- Job: carry a parked ISO40 tool holder, 5 kg, on a machine's tool rack, sagging at most 0.6 mm. It goes in horizontally (at most 120 N) and out (at least 40 N), unpowered.
- Datum, in mm: tool axis; heights down from the spindle nose.
- Flange: 63.55 diameter; 60° groove centred at 11.1, root 56.25 diameter.
- Spindle drive key: 15.9 wide, down to 8, reaching 44.5 behind the axis.
- Rail underside at 2.6. Six M4 countersunk screws from below: columns ±26; rows 88, 101.5 and 115 behind.
- Steel key plate: 50 wide, 4 thick, underside at 18.6 and flush, rear edge 64.5 behind, rear corners R3. Two M5 × 16 screws at ±17, 42 behind. It passes on 70 N sideways.
- Room: 125 wide, 25 ahead of the axis.
- Water and abrasive slurry; no grease.
- 400 a year; dedicated tooling at most 2,000 euros.

The part must be rigid under the weight yet springy at the mouth, in slurry. One piece of toughened acetal does both without pivots. It is milled from plate, since a mould would exceed the tooling limit and a 16 mm wall would sink.

- **Weight:** a 64 mm seat carries a 60° rib, 56.8 mm across, into the groove. Its horns run 3 mm past the axis, so the holder's resting weight does not tip it forward.
- **Snap:** two fingers leave a 52.8 mm gap, so each bends 5.4 mm as the flange passes. Slots reaching about 51 mm behind the axis make them long enough for acetal. A 7.5 mm radius at the root avoids a notch.
- **Drive key:** a lane 18 mm wide and 6 mm deep clears it by 1.05 mm a side and 0.6 mm below.
- **Key plate:** a 4 mm pocket with 0.15 mm side play backs it up. The M5 threads get 12 mm of plastic, so inserts are unnecessary.

Snap forces need testing; the fingers creep while a tool is parked.

The part in CadQuery (millimetres):

```python
"""Body.

Origin on the tool axis, in the key side: the face that takes the key plate, 18.6 below the spindle nose.
+Y is toward the mouth. The part is drawn upside down: in use +Z points down, and the back at Z = -16 is the top.
"""

from math import acos, cos, radians, sin, tan
import cadquery as cq

WIDTH = 103
THICK = 16  # the back lies 2.6 under the spindle's nose
TAIL = 130  # rear edge behind the axis
TAIL_CORNER = 4
CORNER_R = 2
EDGE = 0.4
SEAT_R = 32
RIB_R = 28.4
RIB_ANGLE = 60
RIB_LAND = 3  # with a like flank behind it
RIB_CENTRE = 7.5  # from the key side, so that the key stays 0.5 clear of the holder's neck
HORN = 3  # the seat runs on straight past the axis
HORN_R = 0.8
RIB_RISE = (SEAT_R - RIB_R) * tan(radians(RIB_ANGLE / 2))
RIB_FOOT = RIB_LAND / 2 + RIB_RISE  # half its thickness at the seat wall
LANE_WIDTH = 18
LANE_DEPTH = 6
LANE_END = 45  # centre of its round end behind the axis
KNEE = 8.5  # outer corner ahead of the axis
TIP_ANGLE = 30
TIP_LENGTH = 24
TIP_WIDTH = 10.5
TIP_R = 2.5
ROOT = 48.5  # centre of the slot's end behind the axis
ROOT_WIDTH = 8.2
ROOT_R = 7.5  # eases the finger into the slot's end, in place of a plain half round, which would be a notch
SLOT = 5
SLOT_END_R = 2.1
SLOT_LEAN = 2  # thins the finger toward its knee
SLOT_KNEE_R = 2.5
TIP_SLOT = 4.5  # between tip and horn
RACK_SPAN = 52
RACK_FIRST = 15
RACK_PITCH = 13.5
RACK_ROWS = 3
RACK_HOLE = 5
RACK_MOUTH = 9
RACK_RECESS = 2  # depth above the conical seat
PLATE_WIDTH = 50
PLATE_THICK = 4
PLATE_BACK = 64.5
PLATE_CORNER_R = 3
PLATE_PLAY = 0.15  # a side, in the pocket
SCREW_SPAN = 34
SCREW_BACK = 42
SCREW_D = 5
RACK_HOLES = [(side * RACK_SPAN / 2, RACK_FIRST + row * RACK_PITCH - TAIL) for side in (-1, 1) for row in range(RACK_ROWS)]
SCREWS = [(side * SCREW_SPAN / 2, -SCREW_BACK) for side in (-1, 1)]


def meet(a, a_way, b, b_way):
    """Where two lines cross."""
    return a + a_way * ((b - a).cross(b_way).z / a_way.cross(b_way).z)


TIP_WAY = cq.Vector(-cos(radians(TIP_ANGLE)), sin(radians(TIP_ANGLE)))
TIP_UNDER = cq.Vector(-TIP_WAY.y, TIP_WAY.x)
TIP_FRONT = cq.Vector(WIDTH / 2, KNEE) + TIP_WAY * TIP_LENGTH
TIP_BACK = TIP_FRONT + TIP_UNDER * TIP_WIDTH
SLOT_WAY = cq.Vector(sin(radians(SLOT_LEAN)), cos(radians(SLOT_LEAN)))
HORN_ROOT = cq.Vector(WIDTH / 2 - ROOT_WIDTH - SLOT, -ROOT)
HORN_KNEE = meet(HORN_ROOT, SLOT_WAY, TIP_BACK + TIP_UNDER * TIP_SLOT, TIP_WAY)


def body_blank():
    """Tail, fingers, slots and horns, before the seat is cut."""
    across = cq.Vector(SLOT_WAY.y, -SLOT_WAY.x)
    sweep = acos(1 - (SLOT - 2 * SLOT_END_R) / (ROOT_R - SLOT_END_R))
    finger_root = HORN_ROOT + across * SLOT + SLOT_WAY * ((ROOT_R - SLOT_END_R) * sin(sweep))
    blend_end = HORN_ROOT + (across * (1 + cos(sweep)) - SLOT_WAY * sin(sweep)) * SLOT_END_R
    finger_knee = meet(finger_root, SLOT_WAY, TIP_BACK, TIP_WAY)
    horn_top = meet(HORN_KNEE, TIP_WAY, cq.Vector(0, HORN), cq.Vector(1, 0))
    corners = [
        (cq.Vector(WIDTH / 2 - TAIL_CORNER, -TAIL), CORNER_R),
        (cq.Vector(WIDTH / 2, TAIL_CORNER - TAIL), CORNER_R),
        (cq.Vector(WIDTH / 2, KNEE), CORNER_R),
        (TIP_FRONT, TIP_R),
        (TIP_BACK, TIP_R),
        (finger_knee, SLOT_KNEE_R),
    ]
    outline = cq.Workplane("XY").moveTo(0, -TAIL)
    for corner, _ in corners:
        outline = outline.lineTo(corner.x, corner.y)
    half = (
        outline.lineTo(finger_root.x, finger_root.y)
        .tangentArcPoint((blend_end.x, blend_end.y), relative=False)
        .tangentArcPoint((HORN_ROOT.x, HORN_ROOT.y), relative=False)
        .lineTo(HORN_KNEE.x, HORN_KNEE.y)
        .lineTo(horn_top.x, horn_top.y)
        .lineTo(0, HORN)
        .close()
        .extrude(-THICK)
    )
    for corner, radius in corners:
        upright = cq.selectors.NearestToPointSelector((corner.x, corner.y, -THICK / 2))
        half = half.edges(upright).fillet(radius)
    return half.mirror("YZ", union=True)


body = body_blank().faces("|Z").edges().chamfer(EDGE)

# Seat and rib: the flange's section, swept half round and then straight out between the horns
rib = [(SEAT_R, -RIB_FOOT), (RIB_R, -RIB_LAND / 2), (RIB_R, RIB_LAND / 2), (SEAT_R, RIB_FOOT)]
section = [(0, -THICK), (SEAT_R, -THICK), *[(r, z - RIB_CENTRE) for r, z in rib], (SEAT_R, 0), (0, 0)]
seat = cq.Workplane("XZ").polyline(section).close().revolve(180, (0, 0, 0), (0, -1, 0))
mouth = cq.Workplane("XZ").polyline(section).close().extrude(-HORN).mirror("YZ", union=True)
body = body.cut(seat).cut(mouth)
body = (
    body.edges("|Z")
    .filter(lambda e: abs(abs(e.Center().x) - RIB_R) < 0.01 and HORN / 2 < e.Center().y < 2 * HORN)
    .fillet(HORN_R)
)

# Pocket for the key plate, open to the seat
pocket = (
    cq.Workplane("XY", origin=(0, -PLATE_BACK / 2 - PLATE_PLAY, 0))
    .rect(PLATE_WIDTH + 2 * PLATE_PLAY, PLATE_BACK)
    .extrude(-PLATE_THICK)
    .edges("|Z")
    .fillet(PLATE_CORNER_R)
)

# Lane for the spindle's drive key, open to the seat
lane = (
    cq.Workplane("XY", origin=(0, -LANE_END / 2, -THICK))
    .slot2D(LANE_END + LANE_WIDTH, LANE_WIDTH, 90)
    .extrude(LANE_DEPTH)
)
body = body.cut(pocket).cut(lane)

key_side = cq.Workplane("XY")
recess_floor = cq.Workplane("XY", origin=(0, 0, -RACK_RECESS))
body = body.copyWorkplane(key_side).pushPoints(SCREWS).hole(SCREW_D)  # M5, tapped through
body = body.copyWorkplane(key_side).pushPoints(RACK_HOLES).hole(RACK_MOUTH, RACK_RECESS)
body = body.copyWorkplane(recess_floor).pushPoints(RACK_HOLES).cskHole(RACK_HOLE, RACK_MOUTH, 90)

result = body
```
